Inside a pool cleaner's dry box a gear motor lies crosswise, screwed to a bracket by its front face only. A knock would swing its free end, so that end needs holding up against a saddle in the box's roof.

- Motor: 0.38 kg, 36 mm across at the place to be held, 70.5 mm behind its face. Its centre of mass is 41 mm behind the face.
- Fixing points, from the motor's axis: two bosses with flat lower faces 7.6 mm above it, 23.4 mm to each side, with 2.35 mm holes.
- Room: 28 mm to each side of the axis, between a wall and a second motor.
- Knock: 30 g in any direction.
- It is fitted from below, after the motor, with the box upside down or held overhead.

One is used per product, 30,000 a year.

The clamp's share of the knock is 0.38 × 9.81 × 30 × 41/70.5 ≈ 65 N, so 33 N a side. A moulded ABS strap carries that easily.

The strap is a trough round the motor's lower half, with an 18 mm inner radius and a 2 mm wall. It has an ear on each side, 2.4 mm thick, which meets the boss. Its sides lean outward by 4°, so it slips over the can and leaves the mould without slides.

The weak place is the top of the trough's wall, where it meets the ear. The screw sits 3.8 mm outside the wall's middle, so bending is at most 33 × 3.8 = 125 N mm on a 12 × 2 mm section, or 16 MPa. Overall the clamp is 55 mm long, which leaves 0.5 mm to the room's limit at each end. Two 2.9 mm thread-forming screws go through 3.3 mm holes.

The model, in CadQuery:

```python
"""Motor clamp. A strap with two ears; the gear motor lies along y."""

import math
import cadquery as cq

WALL = 2.4
SMALL_CLEAR_D = 3.3
TOOTH_PITCH = 5.1
REAR_TEETH = 63
BAND_T = 2.2
LUG_H = 3
PITCH_LINE = BAND_T / 2
REAR_R = REAR_TEETH * TOOTH_PITCH / math.tau - PITCH_LINE
REAR_Z = REAR_R + BAND_T + LUG_H
MODULE = 1.25
PINION_TEETH = 15
RING_TEETH = 68
DRIVE_Z = REAR_Z + MODULE * (RING_TEETH - PINION_TEETH) / 2
PUMP_FACE_Z = 94
MOUNT_T = 2
CLAMP_SIZE = (55, 12)
CLAMP_T = 2
CLAMP_FLARE = 4
CLAMP_HOLES = [(s * 23.4, 0) for s in (-1, 1)]
GEAR_D = 36  # gearbox diameter

MOUNT_Z = PUMP_FACE_Z + MOUNT_T
FOOT_Z = MOUNT_Z - DRIVE_Z


def clamp_trough(radius, half):
    """Round under the gear motor's axis, with sides that lean outward."""
    flare = math.radians(CLAMP_FLARE)
    mouth = radius / math.cos(flare) + FOOT_Z * math.tan(flare)
    x, z = radius * math.cos(flare), -radius * math.sin(flare)
    return (
        cq.Workplane("XZ")
        .moveTo(-mouth, FOOT_Z)
        .lineTo(-x, z)
        .threePointArc((0, -radius), (x, z))
        .lineTo(mouth, FOOT_Z)
        .close()
        .extrude(half, both=True)
    )


length, width = CLAMP_SIZE

ears = cq.Workplane("XY", origin=(0, 0, FOOT_Z - WALL)).box(
    2 * length, 2 * width, WALL, centered=(True, True, False)
)
envelope = (
    cq.Workplane("XY", origin=(0, 0, FOOT_Z))
    .placeSketch(cq.Sketch().rect(*CLAMP_SIZE).vertices().fillet(3))
    .extrude(-(FOOT_Z + GEAR_D), taper=1)
)
holes = (
    cq.Workplane("XY", origin=(0, 0, FOOT_Z - WALL))
    .pushPoints(CLAMP_HOLES)
    .circle(SMALL_CLEAR_D / 2)
    .extrude(WALL, taper=-1)
)

result = (
    clamp_trough(GEAR_D / 2 + CLAMP_T, width)
    .union(ears)
    .intersect(envelope)
    .cut(clamp_trough(GEAR_D / 2, width))
    .cut(holes)
)
```
